Both hinges in a toy robot's neck need a pin that also acts as the brake: the head has to stay at any angle, with no knob or screw. Measured from the hinge's middle, a 3 mm wide eye with a 4 mm hole turns in the centre, and the fork's two cheeks, with 4 mm holes, reach from 1.65 to 8 mm on each side; nothing should stand out of the cheeks. The 20 g head hangs at most 34 mm from a hinge, which makes 7 mN m to hold, and a child moves it often; 400,000 pins a year.

The pin must be fast in the cheeks and rub in the eye, so it has two kinds of grip. Crush ribs at both ends, standing to 4.2 mm, hold it in the fork. In the middle a slot, 10 mm long and 1 mm wide, makes two leaves, and a pad on each stands 0.1 mm over the eye's radius. The eye squeezes the leaves together, and they press back.

I estimate about 20 mN m of friction, nearly three times what the head needs. The leaves are strained by about 24 × 0.8 × 0.1 / 10² = 2%. Acetal springs back from that better than ABS and wears less, but it will relax, so the holding torque must be tested after storage.

The pin is 3.9 mm thick and 15.8 mm long, 0.1 mm short of each cheek's face. It is injection moulded lying in the parting, so the slot needs no slide.

The model, in build123d:

```python
"""Neck pin. Its ribbed ends grip in the link. A slot makes two leaves of its middle, which press on the lug's eye"""

from build123d import *

HOLE = 4
LEAD_IN = 0.3
GRIP, SLIP = 0.2, 0.1  # a push fit grips by crush ribs, which still spring when flattened, and is free between them; both on the diameter
RIB_RAMP = 0.4
SLIT_W = 1
NECK_W = 16
LUG_T = 3
LEAF_L = 10  # of the neck pins' spring leaves


def outline(*points):
    return Face(Wire.make_polygon(points))


def turned(*points):
    """A solid of revolution about z from (radius, z) points."""
    return Solid.revolve(Plane.XZ * outline(*points), 360, Axis.Z)


def peg(diameter, length):
    r = diameter / 2
    return turned((0, 0), (r, 0), (r, length - 2 * LEAD_IN), (r - LEAD_IN, length), (0, length))


def ribs(hole, start, end):
    """Four sharp crush ribs for a pin along z, with a ramp at each end."""
    core, crest = (hole - SLIP) / 2 - 0.05, (hole + GRIP) / 2
    with BuildPart() as four:
        with BuildSketch(Plane.XY.offset(start)):
            RegularPolygon(crest + 0.02, 4)
        extrude(amount=end - start)
        add(turned((0, start), (core, start), (crest, start + RIB_RAMP), (crest, end - RIB_RAMP), (core, end), (0, end)), mode=Mode.INTERSECT)
    return four.part


def lobes(length):
    """A pad on each side of a slit pin, centred on z = 0; the hole springs them inward."""
    r, crest = (HOLE - SLIP) / 2, (HOLE + GRIP) / 2
    with BuildPart() as pads:
        with BuildSketch():
            SlotOverall(2 * crest, 2 * r - 0.02)
        extrude(amount=length / 2)
        add(turned((0, 0), (crest + 0.05, 0), (crest + 0.05, length / 2 - 0.5), (r - 0.05, length / 2), (0, length / 2)), mode=Mode.INTERSECT)
        mirror(about=Plane.XY)
    return pads.part


end = NECK_W / 2 - 0.1
with BuildPart() as pin:
    add(peg(HOLE - SLIP, end))
    add(ribs(HOLE, LEAF_L / 2, end - 2 * LEAD_IN))
    mirror(about=Plane.XY)
    add(lobes(LUG_T))
    with BuildSketch(Plane.XZ):
        SlotOverall(LEAF_L, SLIT_W, rotation=90)
    extrude(amount=HOLE, both=True, mode=Mode.SUBTRACT)

result = pin.part
```
